This is the first gear on a toy-size motor that turns at up to 12,000 rpm and stalls at 2.5 mN m. All distances run from the motor's front face, along its shaft.

The shaft is 2.0 mm in diameter and ends at 10.5 mm; only its first 7.8 mm may be knurled. The motor's nose reaches 1.6 mm. Your gear drives a 26-tooth nylon crown gear at 3.25 to 1, module 0.5, 20° pressure angle. The crown's teeth lie between 8.7 and 9.5 mm, with their tips 1.7 mm and their roots 2.8 mm from the shaft's axis. On the opposite side another gear's flat face passes 2.95 mm from the axis, beyond 8.25 mm.

It must not slip or split on the shaft. It runs in grease, and we need 4,000 a year.

A ratio of 3.25 against 26 teeth means 8 teeth. So few would be undercut, so the profile is shifted outward by 0.4 module. The tip is 5.25 mm across: 0.18 mm short of the crown's roots and 0.32 mm clear of the gear opposite.

I mould it in acetal, which runs well on nylon. Stall puts only 2.5 / 2 = 1.25 N on a tooth. The thin place is the 0.58 mm wall between bore and tooth root, so the knurl mustn't bite there. A plain hub, 4.4 mm across and 3.5 mm long, sits behind the teeth and takes it.

The bore is 1.98 mm, a 0.02 mm press. It is blind, and its 0.8 mm floor stops on the shaft's end, which sets the teeth over the crown. Gating in the middle of that closed end lets the melt flow evenly down the core pin, with no weld line to split.

The part in CadQuery (millimetres):

```python
"""Motor pinion. Its bore is blind and stops on the shaft's end; the shaft's knurl lies under the plain hub alone.

z = 0 is the closed end, 11.3 mm from the motor's front face, and z runs back toward the motor.
MOTOR_X and PINION_X are the distances of that face and of the closed end from the gearbox's output shaft.
"""

import math
import cadquery as cq

BORE_CHAMFER = 0.2
MODULE, PRESSURE_ANGLE, BACKLASH, ROOT_FILLET = 0.5, 20, 0.1, 0.15
MOTOR_PINION = (8, 0.4, 0.85, 1.25)
PINION_X, PINION_FACE, PINION_HUB_L, PINION_HUB_D, PINION_BORE = 15.7, 3.5, 3.5, 4.4, 1.98
MOTOR_X = 27
SPINDLE_FRONT = 10.5
PINION_FLOOR = MOTOR_X - SPINDLE_FRONT - PINION_X


def involute(angle):
    return math.tan(angle) - angle


def half_tooth(gear, radius):
    """Half the angle that a tooth takes up at this radius."""
    teeth, shift, *_ = gear
    alpha = math.radians(PRESSURE_ANGLE)
    pitch_r = MODULE * teeth / 2
    thick = MODULE * (math.pi / 2 + 2 * shift * math.tan(alpha)) - BACKLASH / 2
    return thick / (2 * pitch_r) + involute(alpha) - involute(math.acos(min(pitch_r * math.cos(alpha) / radius, 1)))


def tip_radius(gear):
    teeth, shift, addendum, _ = gear
    return MODULE * (teeth / 2 + shift + addendum)


def gear_face(gear, gap_on_x=False):
    """An involute spur gear's section with rounded roots, with a tooth or a gap on +x."""
    teeth, shift, _, dedendum = gear
    root, tip = MODULE * (teeth / 2 + shift - dedendum), tip_radius(gear)
    base = MODULE * teeth / 2 * math.cos(math.radians(PRESSURE_ANGLE))
    radii = [base + (tip - base) * f for f in (0, 0.15, 0.4, 0.7, 1)]
    step, land, foot = 2 * math.pi / teeth, half_tooth(gear, tip), half_tooth(gear, base)
    heel = foot + ROOT_FILLET / (root + ROOT_FILLET)
    polar = lambda r, a: cq.Vector(r * math.cos(a), r * math.sin(a), 0)
    edges = []
    for k in range(teeth):
        at = step * (k + gap_on_x / 2)
        for s in (1, -1):
            flank_end = polar(root + ROOT_FILLET, at + s * foot)
            edges += [
                cq.Edge.makeSpline([polar(r, at + s * half_tooth(gear, r)) for r in radii]),
                cq.Edge.makeLine(polar(base, at + s * foot), flank_end),
                cq.Edge.makeTangentArc(flank_end, polar(-1, at + s * foot), polar(root, at + s * heel)),
            ]
        edges += [
            cq.Edge.makeThreePointArc(polar(tip, at - land), polar(tip, at), polar(tip, at + land)),
            cq.Edge.makeThreePointArc(
                polar(root, at + heel), polar(root, at + step / 2), polar(root, at + step - heel)
            ),
        ]
    return cq.Sketch().face(cq.Wire.assembleEdges(edges))


pinion = (
    cq.Workplane("XY")
    .placeSketch(gear_face(MOTOR_PINION))
    .extrude(PINION_FACE)
    .faces(">Z")
    .workplane()
    .circle(PINION_HUB_D / 2)
    .extrude(PINION_HUB_L)
    .faces(">Z")
    .workplane()
    .hole(PINION_BORE, PINION_FACE + PINION_HUB_L - PINION_FLOOR)
    .faces(">Z")
    .edges(cq.selectors.RadiusNthSelector(0))
    .chamfer(BORE_CHAMFER)
)

result = pinion
```
